An underwater vehicle of 740 kg, loaded, is lashed to a ship's deck by its stern. Design the lashing point that stands on top of its side beams, 24 a year. The beam is an aluminium box 130 mm wide with a 5 mm wall, and its last 320 mm are free on top. Each point takes up to two lashing shackles with 12 mm pins, side by side, and a quarter of the weight, 1.8 kN, from any direction. It lives in seawater and on an open deck.

A flat ear is enough, laser cut from 6 mm 6061-T6, which welds to the beam without mixing metals in seawater. The base is 130 mm long to spread the weld.

The worst pull is across the plate. It may all come by one shackle, whose eye, about 24 mm wide, presses on the plate round its hole, 22.5 mm up. Spreading at 45°, it reaches 24 + 2 × 22.5 = 69 mm of the base, with a section modulus of 69 × 6² / 6 = 414 mm³. That gives 1,800 × 22.5 / 414 = 98 MPa at the weld, where softened 6061 still bears about 110, so there is little to spare.

Two 14 mm holes clear the 12 mm pins. They stand 44 mm apart, which leaves 30 mm of metal between them for two shackles. Above each hole 15.5 mm remains, so an upward pull shears 2 × 15.5 × 6 = 186 mm² at about 10 MPa. The ends slope in by 28 mm and the top corners are rounded to 16 mm, so that no sharp corner meets a strap.

The model, in CadQuery:

```python
"""Tie-down ear, drawn lying flat: x runs along the beam, and y up from the beam's top."""

import cadquery as cq

FORE, AFT = -1, 1
ENDS = (FORE, AFT)
THIN_PLATE = 6
EAR_L = 130
EAR_H = 45
EAR_HOLE = 14
EAR_HOLES = 44

corners = [(-EAR_L / 2, 0), (EAR_L / 2, 0), (EAR_L / 2 - 28, EAR_H), (28 - EAR_L / 2, EAR_H)]

result = (
    cq.Workplane("XY")
    .polyline(corners)
    .close()
    .extrude(THIN_PLATE)
    .edges("|Z")
    .edges(">Y")
    .fillet(16)
    .faces(">Z")
    .workplane(origin=(0, 0, 0))
    .pushPoints([(e * EAR_HOLES / 2, EAR_H / 2) for e in ENDS])
    .hole(EAR_HOLE)
)
```
